A valve actuator's upright shaft must stop dead at both ends of a quarter turn. Design the piece on the shaft that meets the two stop bolts. Sizes in mm from the crossing of the shaft's axis and the cylinder's axis, which runs left to right.
- Shaft: 38 across with four flats 31.94 apart, above a shoulder at 35. A bush starts at 46.8.
- Bolts: M8, adjustable, coming from the front at 17 left and 17 right of the shaft, 43 up. Their flat tips are about 6.5 across.
- The shaft turns anticlockwise, seen from above, from the right bolt to the left one.
- Cylinder bore: 105. Nothing may touch it, even 5 degrees past either end.
- Force on a bolt: 6.8 kN, on 50,000 changes.
- 3,000 wanted yearly.

The bore is the tight limit. At 46.5 up, its wall is only √(52.5² − 46.5²) = 24.4 in front of the shaft. A plain square with flats at 21.5 would swing a corner out to 30 there. So the two corners that swing past the bore's front and rear walls are rounded to R17 and reach only 23.4. The other two stay nearly sharp, because they end the stop faces: each flat runs to 20.5 from the middle, just past the bolt tip's edge at 20.25.

A thickness of 11.5 covers the tip's full height and leaves 0.3 under the bush. The tip presses with 6,800 / 33 = 205 MPa, so I use C45, hardened.

One outline through the whole thickness means laser cutting from plate. The 32 square hole is broached to fit the shaft's flats, with R6 corners that clear its round parts, and the faces are ground to thickness.

CAD program (CadQuery, mm):

```python
"""Stop cam. Its flat to -y lies on the right stop bolt; a quarter turn on, the flat to -x lies on the left one.

-y is the front. z = 0 is the cam's underside, 35 above the crossing of the axes.
"""

import cadquery as cq

JOURNAL_D = 32
CAM_T = 11.5
CAM_FLAT = 21.5
CAM_HEEL_R = 17
CAM_HOLE_R = 6

hole = (
    cq.Workplane("XY")
    .rect(JOURNAL_D, JOURNAL_D)
    .extrude(CAM_T)
    .edges("|Z")
    .fillet(CAM_HOLE_R)
)

result = (
    cq.Workplane("XY")
    .rect(2 * CAM_FLAT, 2 * CAM_FLAT)
    .extrude(CAM_T)
    .edges("|Z")
    .edges(">(1,1,0) or <(1,1,0)")
    .fillet(CAM_HEEL_R)
    .edges("|Z")
    .edges(">(1,-1,0) or <(1,-1,0)")
    .fillet(1)
    .cut(hole)
)
```
